- Robot elbow, hung between two cheeks at y ±58 and carrying the forearm's roll drive. Datum: elbow axis; x forward, y left, z up. 500 a year, coolant mist.
- Left: reducer output face at y 42, spigot 62 × 2 mm, eight M4 threads 8 deep on a 46 mm circle, slots for two 5 mm dowels. Reducer body 74 mm, flange 95 mm from y 53 out.
- Right: journal flange 78 mm against y −47, four M4 on 68 mm; the harness enters through it.
- Front: roll axis at z 40. Reducer seat at x 96, body 64 mm, flange 84 mm, twelve M3 on 74 mm.
- Roll motor's plate: x 42, M4 on 53 × 20 mm about z −6.8. Its belt needs access.
- Rear cap: 87 mm square about z 4.5, M3 on 77 × 50 mm.
- Setting to zero: a 4 mm pin through the right cheek at x 0, z −47; a 5 mm flat key across the front joint, its underside at z 85.
- A 16 mm bumper, 8 mm proud of the right cheek, must stop it at (75.5, −16.4) and (−19.7, 74.7).
- 96 N m peak; bumper 1.25 kN, once 8 kN.

The housing needs a closed shape with ways in on four sides: two joints across, one ahead, and the motor behind. I cast it in A356 over one sand core, with 7 mm walls, and machine it from those four sides. The core's prints become the journal, front and rear openings.

The bosses end at y ±56, which leaves 2 mm to each cheek.

The reducer is held from inside. Eight M4 at 6 kN give 8 × 6 × 0.15 × 23 mm = 166 N m by friction, against 96. Their 9 mm washers spread the force to 126 MPa on a 5 mm web. Two dowels, pressed into the housing, back them up.

A notch meets the bumper at one end of the travel and a cast lug at the other.

The roll motor goes in from behind, onto ribs. Its belt lies deep inside, so a 40 mm window in the right flank reaches it; a pressed-in plug shuts that against mist.

The part in build123d (millimetres):

```python
"""Elbow housing. J3 is the elbow axis, J4 the forearm's roll axis."""

import math
from collections import namedtuple
from functools import cache
from build123d import *

X, Y, Z = Vector(1, 0, 0), Vector(0, 1, 0), Vector(0, 0, 1)
UP, DOWN = (Align.CENTER, Align.CENTER, Align.MIN), (Align.CENTER, Align.CENTER, Align.MAX)
BOTH = (1, -1)
UPPER_ARM = 340
ELBOW_OFFSET = 40
TRAVEL = {"J1": (-165, 165), "J2": (-85, 125), "J3": (-185, 55), "J4": (-190, 190), "J5": (-115, 115), "J6": (-360, 360)}
STOCK = 2.5  # on cast faces that are machined
BLEND = 3  # radius of cast corners
DRAFT = 0.02  # per mm of draw, a little over 1 degree
EDGE_BREAK = 0.4  # chamfer round a machined face that a hand meets
PRINT = 25
J3_CORE_R = 26
LEAD_IN = 0.5
PLAY = 0.02
CLEARANCE = {3: 3.4, 4: 4.5, 5: 5.5, 6: 6.6, 8: 9, 10: 11}
PITCH = {3: 0.5, 4: 0.7, 5: 0.8, 6: 1, 8: 1.25, 10: 1, 16: 1.5}  # M10 and M16 are the fine threads of fittings
WASHER = {4: (9, 4.3, 0.8), 10: (20, 10.5, 2)}  # ISO 7089: outside, bore, thickness
DOWEL_D = 5
DOWEL_SLOT = (DOWEL_D + 0.6, DOWEL_D + PLAY)  # for a dowel that only clocks; it points at the pilot or dowel that centres
ZERO_PIN, ZERO_KEY, ZERO_SLOT = 4, 5, 6  # pin; width and depth of a slot
J3_PIN_Z = -47
J4_KEY_Z = 45
OVERRUN = 1.5  # degrees beyond each end of the elbow's travel at which its stops touch
Hollow = namedtuple("Hollow", "flange_d flange pcd screw body depth face bore shaft out_d out_pcd out_n out_screw in_d in_pcd in_z in_screw")
GEAR_J3 = Hollow(95, 8, 84, 3, 74, 25.5, 19, 21, 26, 62, 46, 8, 4, 34, 27.5, 31.5, 3)  # size 20
GEAR_J4 = Hollow(84, 7, 74, 3, 64, 28.5, 20, 19, 24, 54, 40, 12, 3, 32, 25.5, 35.5, 3)  # size 17
GEAR_SCREWS = 12
PILOT = 2
J3_DOWEL_ANGLE = 22.5
Tooth = namedtuple("Tooth", "pitch width land back groove depth tip")  # land and back count from the pitch line; tip is a radius
HTD_5M = Tooth(5, 9, 0.57, 1.1, 3.2, 2.2, 0.48)
Belt = namedtuple("Belt", "tooth driver driven centres length")
BELT_J4 = Belt(HTD_5M, 16, 26, 46.82, 200)
WINDOW_PLUG_D = 40
BARREL_Y = 56
CHEEK_Y = 58
J3_SEAT = 61
BUMPER_AT = (28, -CHEEK_Y, 268)
BUMPER_D = 16
ELBOW_FRONT, ELBOW_REAR, ELBOW_TOP, ELBOW_CHIN, ELBOW_R, ELBOW_BOSS_R = 102, -58, 89, -10, 58, 55
ELBOW_CREST, ELBOW_REAR_Z, ELBOW_HALF, ELBOW_EDGE, ELBOW_WALL = (-14, 84), (-41, 50), (58, 44), 10, 7
ELBOW_ROOM_Y, ELBOW_PORT, ELBOW_PORT_Z = (-38, 34), (67, 68), 3
J3_JOURNAL_Y, J3_JOURNAL_D, J3_JOURNAL_PCD, J4_SEAT, J4_MOTOR_X = -47, 78, 68, 96, 39
J4_PLATE = (64, 42, 3)
J4_PLATE_SCREWS = (53, 20)
CAP_Z = 4.5
CAP_SCREWS = (77, 50)
BELT_WINDOW, ELBOW_LUG = (63, -51.5, 49), (20, 14)  # plugged window beside the J4 belt, clear of the cheek; J3's backward stop


def seat(point, out, along=None):
    """The place at a point with its z along out."""
    out = out.normalized()
    along = along or (Y if abs(out.X) > 0.9 else X)
    return Plane(point, along - out * along.dot(out), out).location


def side(y):
    """The plane at y on which a link's side view is drawn."""
    return Plane.XZ.offset(-y)


def spots(place, points):
    return [(place * Pos(*p)).position for p in points]


def circle(pcd, count, start=0):
    turns = [math.radians(start + 360 * k / count) for k in range(count)]
    return [(pcd / 2 * math.cos(t), pcd / 2 * math.sin(t)) for t in turns]


def ring(point, out, pcd, count, start=0):
    return spots(seat(point, out), circle(pcd, count, start))


def corners(size, at=(0, 0)):
    return [(at[0] + u * size[0] / 2, at[1] + v * size[1] / 2) for u, v in ((1, 1), (-1, 1), (-1, -1), (1, -1))]


def shifted(points, by):
    return [Vector(p) + by for p in points]


def tangent_point(point, centre, radius, way):
    """Where a line from the point touches the circle; way 1 is anticlockwise from the point."""
    ray = Vector(point) - Vector(centre)
    return Vector(centre) + ray.normalized().rotate(Axis.Z, way * math.degrees(math.acos(radius / ray.length))) * radius


def inset(face, by):
    return Face(face.outer_wire().offset_2d(-by, Kind.INTERSECTION)) if by else face


def rounded(width, height, radius, at=(0, 0)):
    with BuildSketch() as outline, Locations(at):
        RectangleRounded(width, height, radius)
    return outline.face()


def drafted(outline, *levels, plane=side):
    """A solid through an outline at several levels, each given as (height, inset)."""
    return Solid.make_loft([plane(height) * inset(outline, by).outer_wire() for height, by in levels], ruled=True)


def parted(outline, half, middle=0, by=0, slope=DRAFT):
    """A solid that narrows both ways from the parting plane at y = middle."""
    return drafted(outline, (middle - half, by + slope * half), (middle, by), (middle + half, by + slope * half))


def post(point, out, radius, length, slope=0.0):
    """A cylinder, or with a slope a drafted boss, standing on a point."""
    plane = Plane(seat(point, out))
    return Solid.make_cone(radius, radius - slope * length, length, plane) if slope else Solid.make_cylinder(radius, length, plane)


def eased(solid, axis, ends, radius):
    """The solid with the edges of its lowest (0) or highest (-1) face rounded."""
    faces = solid.faces().sort_by(axis)
    return solid.fillet(radius, [edge for end in ends for edge in faces[end].edges()])


Facing = namedtuple("Facing", "name at out width height stock", defaults=[STOCK])
Bore = namedtuple("Bore", "name at out d depth fit cored", defaults=[False, 0])
Pocket = namedtuple("Pocket", "name at out width height radius depth")
Drill = namedtuple("Drill", "name points out d depth")
Spot = namedtuple("Spot", "name points out d depth")
Ream = namedtuple("Ream", "name points out d depth")
Tap = namedtuple("Tap", "name points out d depth through", defaults=[False])
DowelSlot = namedtuple("DowelSlot", "name at out depth")  # it points at the piece's z axis
Break = namedtuple("Break", "name at out")  # the outer edge of that face
Sink = namedtuple("Sink", "name points out d")  # a hole's mouth, broken to d with the point of a larger drill
DRILL_POINT, SINK_POINT, SINK_DRILL = 140, 118, 15


def drilled(cut):
    """Diameter and full depth of the drill under a hole, thread or reamed seat."""
    if isinstance(cut, Tap):
        return round(cut.d - PITCH[cut.d], 1), cut.depth + (-1 if cut.through else 2) * PITCH[cut.d]
    return (round(cut.d - 0.2, 1), cut.depth + 1) if isinstance(cut, Ream) else (cut.d, cut.depth)


def zero_slot(floor, out, opens):
    """A slot for the setting key, milled from a face and open toward the rim."""
    size = (12, ZERO_KEY) if abs(Plane(seat(floor, out)).x_dir.dot(opens)) > 0.5 else (ZERO_KEY, 12)
    return Pocket("zero slot", Vector(floor) + opens * 6, out, *size, 2.1, ZERO_SLOT)


def cutter(cut):
    """What one feature takes away: a facing above z = 0, the others below."""
    with BuildPart() as tool:
        if isinstance(cut, Facing):
            Box(cut.width, cut.height, cut.stock + 2, align=UP)
        elif isinstance(cut, Pocket):
            extrude(rounded(cut.width, cut.height, cut.radius), -cut.depth)
        elif isinstance(cut, Sink):
            rise = 1 / math.tan(math.radians(SINK_POINT / 2))
            with Locations((0, 0, -rise * cut.d / 2)):
                Cone(0, SINK_DRILL / 2, rise * SINK_DRILL / 2, align=UP)
        else:
            Cylinder(cut.d / 2, cut.depth, align=DOWN)
        if isinstance(cut, Bore) and cut.fit:
            Cone(cut.d / 2, cut.d / 2 + LEAD_IN, LEAD_IN, align=DOWN)
        if isinstance(cut, (Drill, Ream, Tap)):
            d, depth = drilled(cut)
            Cylinder(d / 2, depth, align=DOWN)
            with Locations((0, 0, -depth)):
                Cone(0, d / 2, d / 2 / math.tan(math.radians(DRILL_POINT / 2)), align=DOWN)
    return tool.part


def dowel_slots(points, out, depth):
    """Cuts slots that point at the z axis from the part that is being built."""
    with BuildSketch(*[Plane(p, (p.X, p.Y, 0), out) for p in points], mode=Mode.PRIVATE) as slots:
        SlotOverall(*DOWEL_SLOT)
    extrude(slots.sketch, depth, dir=-out, mode=Mode.SUBTRACT)


def rims_of(skin, cut):
    """The outer edges of the flat faces at a feature's level."""
    return [face.outer_wire() for face in skin.filter_by(Axis(cut.at, cut.out)) if abs((face.center() - cut.at).dot(cut.out)) < 0.01]


def machine(cuts):
    """Cuts a list of features from the part that is being built."""
    for cut in cuts:
        if isinstance(cut, Break):
            chamfer([edge for rim in rims_of(faces(), cut) for edge in rim.edges()], EDGE_BREAK)
        elif isinstance(cut, DowelSlot):
            dowel_slots([cut.at], cut.out, cut.depth)
        else:
            tool = cutter(cut)
            with Locations(*[seat(p, cut.out) for p in (cut.points if hasattr(cut, "points") else [cut.at])]):
                add(tool, mode=Mode.SUBTRACT)


def on_j4(x):
    return Vector(x, 0, ELBOW_OFFSET)


J3_FACE = J3_SEAT - GEAR_J3.face
J4_MOTOR_Z = ELBOW_OFFSET - BELT_J4.centres
J4_LEDGE = J4_MOTOR_X + J4_PLATE[2]
J4_PLATE_AT = spots(seat((J4_LEDGE, 0, J4_MOTOR_Z), X), corners(J4_PLATE_SCREWS))
J4_GEAR_AT = ring(on_j4(J4_SEAT), X, GEAR_J4.pcd, GEAR_SCREWS, 15)
J3_OUTPUT_AT = ring((0, J3_FACE, 0), Y, GEAR_J3.out_pcd, GEAR_J3.out_n)
J3_DOWELS_AT, J3_WEB = ring((0, J3_FACE, 0), -Y, GEAR_J3.out_pcd, 2, J3_DOWEL_ANGLE), 5  # the web lies under the washers
J3_JOURNAL_AT = ring((0, J3_JOURNAL_Y, 0), Y, J3_JOURNAL_PCD, 4, 45)
CAP_FACE = seat((ELBOW_REAR, 0, CAP_Z), -X)
BUMPER_BACK, BUMPER_FORWARD = ((Vector(BUMPER_AT) - Z * UPPER_ARM).rotate(Axis.Y, s * OVERRUN - end)  # as the elbow sees it at its stops
                               for end, s in zip(TRAVEL["J3"], BOTH))
ELBOW_CUTS = [
    Bore("room for the J3 flange", (0, BARREL_Y, 0), Y, GEAR_J3.flange_d + 3, 7),
    Bore("room for the J3 gear", (0, BARREL_Y - 7, 0), Y, GEAR_J3.body + 4, BARREL_Y - 7 - J3_FACE - PILOT),
    Bore("J3 output seat", (0, J3_FACE + PILOT, 0), Y, GEAR_J3.out_d, PILOT, True),
    Drill("J3 output screws", J3_OUTPUT_AT, Y, CLEARANCE[4], 9),
    Ream("J3 output dowels", J3_DOWELS_AT, Y, DOWEL_D, 9),
    Bore("journal seat", (0, -BARREL_Y, 0), -Y, J3_JOURNAL_D, BARREL_Y + J3_JOURNAL_Y, True, 2 * J3_CORE_R),
    Bore("cable way", (0, J3_JOURNAL_Y, 0), -Y, 58, 10, cored=2 * J3_CORE_R),
    Pocket("notch for the J3 bumper", BUMPER_FORWARD + Z * (BUMPER_D / 2 - 20), -Y, 28, 40, 9.5, 9),
    Bore("seat of the window's plug", Vector(BELT_WINDOW) - Y * 6, -Y, WINDOW_PLUG_D + 10, 6),
    Bore("belt window", BELT_WINDOW, -Y, WINDOW_PLUG_D, 18, True),
    Ream("J3 zero pin", [(0, -BARREL_Y, J3_PIN_Z)], -Y, ZERO_PIN, 6),
    Spot("J3 output screw seats", shifted(J3_OUTPUT_AT, Y * (ELBOW_ROOM_Y[1] - J3_FACE)), -Y, WASHER[4][0] + 1, J3_FACE - J3_WEB - ELBOW_ROOM_Y[1]),
    Tap("journal screws", J3_JOURNAL_AT, -Y, 4, 11),
    Facing("front", on_j4(ELBOW_FRONT), X, 124, 112, 4),
    Break("front", on_j4(ELBOW_FRONT), X),
    Bore("room for the J4 flange", on_j4(ELBOW_FRONT), X, GEAR_J4.flange_d + 2, ELBOW_FRONT - J4_SEAT, cored=GEAR_J4.body - 6),
    Bore("J4 gear seat", on_j4(J4_SEAT), X, GEAR_J4.body, 13, True, GEAR_J4.body - 6),
    Tap("J4 gear screws", J4_GEAR_AT, X, 3, 7),
    zero_slot(on_j4(ELBOW_FRONT) + Z * J4_KEY_Z, X, Z),
    Facing("cap face", CAP_FACE.position, -X, 100, 104, 4),
    Break("cap face", CAP_FACE.position, -X),
    Spot("motor plate seats", shifted(J4_PLATE_AT, -X * 3), -X, 12, 3),
    Tap("motor plate screws", J4_PLATE_AT, -X, 4, 13),
    Tap("cap screws", spots(CAP_FACE, corners(CAP_SCREWS)), -X, 3, 7),
]


def elbow_outline():
    front, rear = ELBOW_FRONT + 3.5, ELBOW_REAR - 3.5
    chin, heel = (front, ELBOW_CHIN + 1), (rear, ELBOW_REAR_Z[0])
    ahead, behind = tangent_point(chin, (0, 0), ELBOW_R, -1), tangent_point(heel, (0, 0), ELBOW_R, 1)
    with BuildSketch() as outline:
        with BuildLine():
            Polyline(ahead, chin, (front, ELBOW_TOP))
            FilletPolyline((front, ELBOW_TOP), ELBOW_CREST, (rear, ELBOW_REAR_Z[1]), radius=55)
            Polyline((rear, ELBOW_REAR_Z[1]), heel, behind)
            ThreePointArc(behind, (0, -ELBOW_R), ahead)
        make_face()
    return outline.face()


@cache
def elbow_skin():
    taper = (ELBOW_HALF[0] - ELBOW_HALF[1]) / (ELBOW_FRONT - ELBOW_REAR)
    with BuildPart() as skin:
        add(parted(elbow_outline(), 62))
        for s in BOTH:
            split(bisect_by=Plane((ELBOW_FRONT, s * ELBOW_HALF[0], 0), z_dir=(taper, -s, 0)))
        flanks = skin.faces().sort_by(Axis.Y)
        fillet([e for e in flanks[0].edges() + flanks[-1].edges() if ELBOW_REAR < e.center().X < ELBOW_FRONT], ELBOW_EDGE)
        for s in BOTH:
            add(eased(post((0, s * 30, 0), Y * s, ELBOW_BOSS_R + 1, BARREL_Y - 30, 0.04), Axis.Y, [-1 if s > 0 else 0], 1.5))
        lug = rounded(*ELBOW_LUG, BLEND, (BUMPER_BACK.X + (BUMPER_D + ELBOW_LUG[0]) / 2, BUMPER_BACK.Z - 2))
        add(drafted(lug, (-40, -0.4), (-BARREL_Y, 0.2)))
    return skin.part


@cache
def elbow_room():
    """The inside of the elbow."""
    with BuildPart() as room:
        add(eased(drafted(rounded(132, 160, 4, (18, 20)), (ELBOW_ROOM_Y[0], 0), (ELBOW_ROOM_Y[1], 0)), Axis.Y, [0, -1], 3))
        add(eased(drafted(rounded(26, 160, 4, (71, 20)), (-45, 0), (45, 0)), Axis.Y, [0, -1], 3))
        add(drafted(elbow_outline(), (-60, ELBOW_WALL), (60, ELBOW_WALL)), mode=Mode.INTERSECT)
        for s in BOTH:  # ribs that carry the motor plate
            extrude(seat((J4_LEDGE + 3, s * 36, J4_MOTOR_Z - 12), X) * rounded(30, 60, 4), 8, mode=Mode.SUBTRACT)
        add([post(p - X * STOCK, X, 5, 7) for p in J4_PLATE_AT], mode=Mode.SUBTRACT)
        add(post(on_j4(80), X, GEAR_J4.body / 2 - 3, ELBOW_FRONT + PRINT - 80))
        add(post((0, -BARREL_Y, 0), Y, J3_CORE_R, 25))
        extrude(seat((-40, 0, ELBOW_PORT_Z), -X) * rounded(*ELBOW_PORT, 6), -40 - ELBOW_REAR + 4)
    return room.part


with BuildPart() as elbow:
    add(elbow_skin())
    add(elbow_room(), mode=Mode.SUBTRACT)
    machine(ELBOW_CUTS)

result = elbow.part
```
